Inside a robot joint, this shaft carries the motor's magnets and drives the reducer at up to 3,000 rpm. A 10 mm tube with the arm's cables passes through it and turns separately. All depths are in mm behind the joint's output face.

- Seal carrier: bore 13, pressed on, 36.4 to 39.9.
- Reducer input: bore 15, 39.9 to 48.4, with a flat 6.8 from the axis as far as 46.4; behind that the bore is round.
- Bearings 15 x 24 x 5: 48.4 to 53.4, and 77.9 to 82.9. Their inner rings are 17.9 across.
- Magnet ring: bore 33, glued on, 55.9 to 73.9.
- Brake disc with the same flat, floating between 85.4 and 91.3; then an encoder ring with a set screw, to 94.4.
- Torque 1.5 N m at peak. Low inertia matters, since the joint reverses often.
- 80 a year.

The magnet seat is a solid hub 33 mm across, so the material decides the inertia. In 7075-T6 that hub weighs 38 g; in steel it would be over 100. Strength allows it: where the flats thin the wall to 1.3 mm, 1,500 / (2 x 130 x 1.3) is about 4 MPa.

The bore is 11 mm, half a millimetre clear of the cable tube all round. The bearing seats are 15.01 mm, and shoulders of 17.5 mm locate both bearings by their inner rings without touching the seals. A 36 mm collar, 1.5 mm thick, stops the magnet ring, whose seat is 0.06 mm under size for glue.

It is turned from both ends, then two flats are milled 0.7 mm deep. The front one drives the reducer. The rear one starts at 85.2 mm, and its end is the shoulder that keeps the floating brake disc in place.

CAD program (OpenSCAD, mm):

```openscad
// L rotor shaft. The joint's output face is at z = 0, and depths behind it are negative z.

$fn = 96;
eps = 0.01;

SHAFT_FIT = 0.01;
HEAD_H = 6;
CLAMP_T = 1.9;
SHAFT_D = 15;
SHAFT_BORE = 11;
SHAFT_FLAT = 6.8;
ROTOR_BEARING = [15, 24, 5];
NOSE_D = 13;
NOSE_L = 3.5;
BRAKE_L = 10;
RING_Z = [-3, -6.3];
FRONT_BEARING_Z = -1.5;
WINDING = 3.5;

// The sizes of the L joint module, which follow from its reducer, output bearing and motor.
spline_w = 7.5;
cup_l = 29;
bearing_w = 10;
stack = 18;
rotor_bore = 33;
bearing_z = -HEAD_H - bearing_w;
cup_z = bearing_z - CLAMP_T;
gear_z = cup_z - cup_l;
stack_z = gear_z - 9 - stack;
floor_z = stack_z - WINDING - 0.5;
back_z = floor_z - 3.5;
brake_z = back_z - BRAKE_L;
nose_z = gear_z + spline_w - 0.5;

front = gear_z + FRONT_BEARING_Z - ROTOR_BEARING[2];
top = stack_z + stack;
collar = stack_z - 1.5;
seat = rotor_bore - 0.06;
d = SHAFT_D + SHAFT_FIT;
tip = nose_z + NOSE_L;
end = brake_z + RING_Z[0];

// Revolves a half section about Z. A corner: diameter, z, and its chamfer if it has one.
module turned(corners) {
    n = len(corners);
    points = [for (c = corners) [c[0] / 2, c[1]]];
    outline = [
        for (k = [0 : n - 1])
            let (point = points[k], beside = [points[(k + n - 1) % n], points[(k + 1) % n]])
            for (other = len(corners[k]) > 2 ? beside : [point])
                other == point ? point : point + (other - point) / norm(other - point) * corners[k][2]
    ];
    rotate_extrude() polygon(outline);
}

// The flat on a rotor shaft.
module flat(z0, z1) {
    translate([SHAFT_FLAT, -4, z0]) cube([1.2, 8, z1 - z0]);
}

difference() {
    turned([
        [SHAFT_BORE, tip],
        [NOSE_D, tip, 0.3],
        [NOSE_D, nose_z],
        [d, nose_z, 0.4],
        [d, front],
        [SHAFT_D + 2.5, front],
        [SHAFT_D + 2.5, top],
        [seat, top, 0.4],
        [seat, stack_z],
        [rotor_bore + 3, stack_z],
        [rotor_bore + 3, collar],
        [SHAFT_D + 2.5, collar],
        [SHAFT_D + 2.5, floor_z],
        [d, floor_z],
        [d, end, 0.4],
        [SHAFT_BORE, end]
    ]);
    // The flats for the wave generator and the brake.
    flat(gear_z, tip);
    flat(end - eps, back_z - 3.8);
}
```
